Fitters reach the circuit boards and cables in a robot's base through an opening on top. It needs a closure that comes off with hand tools.

- Datum: the middle of the opening, which is 220 mm long and 352 mm wide, with 25 mm corner radii.
- Around it lies a machined seat of 278 × 410 mm, sunk 3 mm into the top of the casting.
- M6 threads in the seat, in mm along and across: (±90, ±191), (0, ±191), (±125, ±70).
- A 1.5 mm rubber gasket lies on the seat and must be pressed evenly.
- Water jets and oil from above; electronics and the motors' 400 V leads below.
- The robot's paint colour should carry over.
- Yearly need: 300.

A flat plate does this job. It is 272 × 404 mm, which overlaps the opening by 26 mm all round and stays 3 mm inside the machined seat. The ten holes are 6.6 mm wide for the M6 screws, and their centres lie 11 mm from the edge.

The screws are up to 140 mm apart, and between them only the plate's stiffness presses the gasket. I take 3 mm steel for that; thinner sheet would bow up more between screws and let water under.

DC01 is cheap and takes powder coating well. Laser cutting needs no tool, which suits 300 a year, and there is nothing to bend. The edges are brushed round before coating, because powder draws back from a sharp edge and rust would start there. The corners have a 51 mm radius, so the rim is equally wide everywhere.

The lid is coated steel on rubber, so without an earth connection a chafed 400 V core could make it live under a fitter's hand. An M6 × 12 weld stud therefore stands on its underside, inside the opening, 70 mm along and 130 mm across from the datum. It needs no hole that could let water in. It is welded on before coating, and a cap keeps it free of powder.

Two things I ask of others, and the lid must not go into service without them. The base's four earth points are all taken, so its designer is asked for a fifth, faced to bare metal and tapped M6. It comes next in their row, 70 mm along and 160 mm across from the datum, and the ledge that bears them grows 35 mm longer for it. The harness's designer is asked for a 6 mm² green-yellow wire from there to the stud. At 400 mm it has enough slack to stand the lid beside the base.

The model, in CadQuery:

```python
"""Base lid. The middle of the opening is at x = -590, y = 0; x runs along it, y across, and the underside is z = 0."""

import cadquery as cq

CLEAR = {3: 3.4, 4: 4.5, 5: 5.5, 6: 6.6, 8: 9, 10: 11, 12: 13.5, 16: 17.5}


def grid(us, vs):
    return [(u, v) for u in us for v in vs]


LID_MIDDLE = (-590, 0)
WINDOW_LENGTH, WINDOW_WIDTH, WINDOW_R = 220, 352, 25
LID_OVERLAP = 26
LID_SCREWS = grid((-680, -590, -500), (-191, 191)) + grid((-715, -465), (-70, 70))
COVER = 3
EARTH_STUD_AT, EARTH_STUD_D, EARTH_STUD_LENGTH = (-520, 130), 6, 12  # M6 weld stud for the earth wire, capped during coating

lid = (
    cq.Workplane("XY", origin=(*LID_MIDDLE, 0))
    .box(WINDOW_LENGTH + 2 * LID_OVERLAP, WINDOW_WIDTH + 2 * LID_OVERLAP, COVER, centered=(True, True, False))
    .edges("|Z")
    .fillet(WINDOW_R + LID_OVERLAP)
    .faces(">Z")
    .workplane(origin=(0, 0, COVER))
    .pushPoints(LID_SCREWS)
    .hole(CLEAR[6])
)

earth_stud = cq.Workplane("XY").center(*EARTH_STUD_AT).circle(EARTH_STUD_D / 2).extrude(-EARTH_STUD_LENGTH)

result = lid.union(earth_stud)
```
